- Closes the gap between a robot's chest and its swinging arm against dust and fingers. Its edge can be seen.
- Datum: the shoulder axis, and the end face of the 68 mm stop plate that this part sits on.
- Four M4 screws on a 56 mm circle, at 45 degrees, go through it and the plate into the housing. Nothing else holds the plate, which stops the arm at both ends of its swing. The screws take medium threadlocker.
- A 46 mm flange turns in its middle.
- The chest's opening is about 120 x 115 mm round the axis and ends 1 mm below the datum.
- The arm's flat inner face sweeps past 7 mm above the datum. It rounds away towards its edge: 64 mm from the axis it is about 8 mm above the datum straight below the axis, and 10 to 12 mm elsewhere.
- It stands still and carries the clamping force of the four screws, and a touch. Indoors, white, wiped with a damp cloth.
- 800 a year; the shop can't paint plastics.

Stop plate and arm leave 7 mm, so the part is a shallow dish. The 132 mm outside covers the chest's opening. The floor is 2.5 mm thick, and a rim rises to 6.2 mm, which leaves 0.8 mm to the flat of the moving arm: enough to run free. Over the rim itself the arm has rounded away, and the gap is about 1.5 mm below the axis and 4 to 5.5 mm elsewhere: a fingertip can feel into it, but a finger can't pass.

I mould it in white ABS. The colour goes right through, and a simple open-and-shut tool makes it. The rim leans outward by 0.2 mm a side, both outside and inside, so it leaves the tool freely. It is about as thick as the floor, to limit sink marks on the edge that shows.

The middle is open to 48 mm, 1 mm clear of the flange all round. Four 6.1 mm holes take the stop plate's screws, each in a steel sleeve, so the ring needs no screws of its own. Button heads 2.2 mm high stay below the rim and clear the arm.

The sleeves keep the stop plate tight. An M4 screw at 2 N m pulls with about 2.5 kN, which in a plain 4.5 mm hole would put 85 MPa on the 29 mm² of ABS under its head. That is about twice its yield, and the plate would work loose. The sleeves, 6 mm outside, 4.3 mm inside and 2.4 mm long, go in on the screws and take the clamping force from head to plate. They are 0.1 mm shorter than the floor is thick, so that each 7.6 mm head also grips the ABS round its sleeve and the ring can't rattle. Those 16 mm² yield at about 0.7 kN, and the sleeve takes the rest. The holes leave 0.95 mm of floor towards the middle opening. The screws are bought with medium threadlocker as a dry patch, since the liquid kind cracks ABS.

CAD program (build123d, mm):

```python
"""Shoulder ring. A dish that closes the armhole and shows as a thin ring between chest and arm."""

import math
from build123d import *

WALL = 2.5  # of the mouldings
RING_D = 132
HOUSING_PCD = 56
FLANGE_D = 46
SLEEVE_HOLE = 6.1  # for steel sleeves 6 x 4.3 x 2.4, which take the screws' clamping force


def peg(start, way, length, d, draft=0.0):
    """A round pin or hole from start along way, d across at start, widening by draft degrees a side."""
    plane = Plane(origin=start, z_dir=way)
    return Solid.make_cone(d / 2, d / 2 + length * math.tan(math.radians(draft)), length, plane) if draft else Solid.make_cylinder(d / 2, length, plane)


def holes(d, points, way=(0, 0, 1), depth=20):
    """Holes of one size that reach depth to both sides of their points."""
    return [peg(Vector(p) - Vector(way) * depth, way, 2 * depth, d) for p in points]


def turned(*profile):
    """A body of revolution about z, from the corners (diameter, z) of its half section."""
    with BuildPart() as part:
        with BuildSketch(Plane.XZ):
            with BuildLine():
                Polyline(*((d / 2, z) for d, z in profile), close=True)
            make_face()
        revolve(axis=Axis.Z)
    return part.part.solid()


def circle_of(pcd, count=4):
    return [(pcd / 2 * math.cos(a), pcd / 2 * math.sin(a)) for a in (math.radians(360 * (k + 0.5) / count) for k in range(count))]


with BuildPart() as part:
    add(turned((FLANGE_D + 2, 0), (RING_D - 0.4, 0), (RING_D, 6.2), (RING_D - 4.6, 6.2), (RING_D - 5, WALL), (FLANGE_D + 2, WALL)))
    add(holes(SLEEVE_HOLE, circle_of(HOUSING_PCD)), mode=Mode.SUBTRACT)

result = part.part
```
